The head of a welding positioner is a steel box, open above and below, with a large gear turning inside at up to 5 rpm. Each opening needs a lid that keeps out spatter, dust and fingers. The same lid should fit both; that makes 300 a year.

Measure from the box's middle and from its rear plate. The box is 198 mm wide outside, with side walls 10 mm thick. Rear plate and front plate are 102 mm apart, and the lid lies between them on the side walls' edges. Those edges have M4 threads 94 mm either side of the middle, at 16 and 70 mm from the rear plate.

The gear's teeth pass 3.5 mm below the upper lid. Someone may lean a hand on it with 100 N. The lower lid comes off whenever a worn brush is changed.

Hot spatter rules out plastic, and a flat lid needs no bending, so this is a laser-cut blank of DC01 sheet.

The thickness follows from the gear. With 100 N in the middle of the 178 mm span, a 1.5 mm sheet bends about 2 mm and stays clear of the teeth, which are 3.5 mm away. A 1 mm sheet would bend over 6 mm and touch them. Stress at 1.5 mm is about 117 MPa, still below yield.

The lid is 198 mm wide, flush with the box's sides, and 101 mm deep. That leaves 0.5 mm to the plate at each end, for paint and for getting it out. Four 4.5 mm holes match the M4 threads. Their pattern is symmetrical left to right, so the lid can be turned over for the other opening.

The part in FreeCAD (millimetres):

```python
"""Drive cover."""

import FreeCAD as App
import Part
from FreeCAD import Vector

CLEAR = {3: 3.4, 4: 4.5, 5: 5.5, 6: 6.6, 8: 9.0, 10: 11.0, 12: 13.5}
BOX_W, BOX_D, WALL_T, COVER_T = 198, 112, 10, 1.5
SIDE_X, SIDE_D = (BOX_W - WALL_T) / 2, BOX_D - WALL_T
COVER_SCREW_Z = (16, 70)
COVER_GAP = 0.5
COVER_SCREWS = [(x, y) for x in (-SIDE_X, SIDE_X) for y in COVER_SCREW_Z]

cover = Part.makeBox(BOX_W, SIDE_D - 2 * COVER_GAP, COVER_T, Vector(-BOX_W / 2, COVER_GAP, 0))
corners = [e for e in cover.Edges if abs(e.CenterOfMass.z - COVER_T / 2) < 1e-6]
cover = cover.makeFillet(1, corners)
for x, y in COVER_SCREWS:
    cover = cover.cut(Part.makeCylinder(CLEAR[4] / 2, COVER_T + 2, Vector(x, y, -1)))

result = cover
Part.show(result)
```
